Two rows of battery cells with foam pads stand in a welded cradle. This plate squeezes them at assembly, travelling about 9 mm until it meets its stops, and then holds them for life.

From the case floor and the centreline:
- Stops: three bars at 0 and ±207 mm, each with M8 threads at heights of 40.5 and 160.5 mm.
- Rows: centred at ±103.5 mm, pressing over 170 mm of width, 20,000 N each when aged.
- Hold-down rails: one a row, seated at height 207.6 mm, with two M4 screws at ±21 mm from the row's centre; 630 N upward on each screw.
- Electronics tray: M4 screws from above at −58, 0 and 150 mm, seated at height 201 mm.

All M4 screws stand 4 mm in front of the plate's cell-side face. The case leaves 468 mm of width. Dry rooms, 1,000 a year.

Aged cells decide the thickness. The plate spans 207 mm between screw lines and is continuous over the middle one, so M = 0.145 × 20,000 × 207 = 600,000 N·mm. Two 10 mm holes weaken that section to (201 − 20) × 8² / 6 = 1,930 mm³. The stress is 311 MPa, within the 355 MPa of S355. A 6 mm plate would reach 553 MPa.

The M8 holes are 10 mm wide, since the threaded bars are welded in and their places scatter.

Rails and tray are screwed straight into the upper edge, which saves brackets. The M4 threads run down the middle of the 8 mm thickness, with 2 mm of steel on either side, and are 10 mm deep. Two ears, 60 mm wide, rise 6.6 mm to the rails' level, while the tray sits on the main edge.

The outline is laser cut from flat plate, the edge is drilled and tapped in a jig, and the plate is powder coated with the threads masked.

CAD program (build123d, mm):

```python
"""Compression plate. The rails and the BMS's tray are screwed to its upper edge.

x = 0 is the centreline, y = 0 lies 123 mm above the case floor, and z = 0 is the cell-side face.
"""

from build123d import *

X, Y, Z = Vector(1, 0, 0), Vector(0, 1, 0), Vector(0, 0, 1)
SIDES = (-1, 1)
PITCH = {3: 0.5, 4: 0.7, 5: 0.8, 6: 1, 8: 1.25}
WIDE_CLEAR = {3: 3.6, 4: 5, 5: 6.4, 6: 7.4, 8: 10}  # across bends and welds
DEPTH = 250
SHEET = 2
UNDER_Y = -DEPTH / 2
FLOOR_Y = UNDER_Y + SHEET
CELL_T = 71.7
CELL_H = 204.6
ROW = 8
SEPARATOR = (175, 204, 0.5)
CELL_PAD, PAD_SQUEEZE = (170, 200, 3), 1  # microcellular polyurethane, 100 kPa when squeezed by a quarter
CELL_GAP = SEPARATOR[2] + CELL_PAD[2] - PAD_SQUEEZE
CELL_PITCH = CELL_T + CELL_GAP
STACK = ROW * CELL_PITCH + CELL_GAP  # the pads press a new row with 4.3 kN; 3 kN if every cell is 0.5 thin, 7 kN if 0.5 thick
FLOOR_LINER_T = 1
WALL_LINER_T = 0.5
CHANNEL = 176  # takes the longest cell, 174.7, between welded and coated walls
FRAME_H = 201
FRAME_W = 30
PLATE_T, PLATE_CORNER, PRESS_PITCH = 8, 3, 120  # end plates and nut bars are S355
EDGE_THREAD, EDGE_DRILLED = 10, 14  # M4 in the compression plate's edge
ROW_X = FRAME_W / 2 + WALL_LINER_T + CHANNEL / 2
FRAME_X = 2 * ROW_X - FRAME_W / 2
PLATE_W = 2 * (FRAME_X + FRAME_W)
STACK_REAR = SHEET + PLATE_T
STACK_FRONT, STACK_MID = STACK_REAR + STACK, STACK_REAR + STACK / 2
CRADLE_Y, CRADLE_TOP = FLOOR_Y + FRAME_H / 2, FLOOR_Y + FRAME_H
CELL_Y = FLOOR_Y + FLOOR_LINER_T
RAIL_SCREW_PITCH = 42
RAIL_TONGUE = (54, 7)
RAIL_PAD = (42, 590, 3)  # soft foam
RAIL_Y = CELL_Y + CELL_H + RAIL_PAD[2] - PAD_SQUEEZE
TRAY_TAB_XS = (-58, 0, 150)


def spread(pitch, count, middle=0):
    """Evenly spaced values about a middle."""
    return [middle + (k - (count - 1) / 2) * pitch for k in range(count)]


def seat(point, way=Z, across=None):
    """A place whose z points along way. If way is Y, its y runs along Z."""
    return Location(Plane(point, x_dir=across or (Y if way.X else -X if way.Y > 0 else X), z_dir=way))


def lifted(places, by):
    return [place * Pos(0, 0, by) for place in places]


FRAME_XS = spread(2 * ROW_X, 3)
PRESS_SCREWS = [seat((x, y, STACK_FRONT + PLATE_T)) for x in FRAME_XS for y in spread(PRESS_PITCH, 2, CRADLE_Y)]
RAILS = [seat((s * ROW_X, RAIL_Y, STACK_MID), Y) for s in SIDES]
RAIL_HOLES = [(x, (STACK + PLATE_T) / 2) for x in spread(RAIL_SCREW_PITCH, 2)]
RAIL_SCREWS = [place * Pos(hole) for place in RAILS for hole in RAIL_HOLES]
TRAY_SCREWS = [seat((x, CRADLE_TOP, STACK_FRONT + PLATE_T / 2), Y) for x in TRAY_TAB_XS]
EDGE_HOLES = [Pos(0, 0, -STACK_FRONT) * place for place in RAIL_SCREWS + TRAY_SCREWS]  # on the compression plate


def end_plate(bottom, ear_wide, ear_top):
    """It has an ear for each rail; x and y are the case's."""
    standing = (Align.CENTER, Align.MIN)
    with BuildPart() as plate:
        with BuildSketch() as outline:
            with Locations((0, bottom)):
                Rectangle(PLATE_W, CRADLE_TOP - bottom, align=standing)
                with GridLocations(2 * ROW_X, 0, 2, 1):
                    Rectangle(ear_wide, ear_top - bottom, align=standing)
            fillet(outline.vertices(), PLATE_CORNER)
        extrude(amount=PLATE_T)
    return plate.part


def compression_blank():
    with BuildPart() as plate:
        add(end_plate(FLOOR_Y, RAIL_TONGUE[0] + 2 * PLATE_CORNER, RAIL_Y))
        with Locations(*lifted(PRESS_SCREWS, -STACK_FRONT)):
            Hole(WIDE_CLEAR[8] / 2)
    return plate.part


with BuildPart() as plate:
    add(compression_blank())
    with Locations(*EDGE_HOLES):
        Hole(4 / 2, EDGE_THREAD)  # tapped M4
        Hole((4 - PITCH[4]) / 2, EDGE_DRILLED)

result = plate.part
```
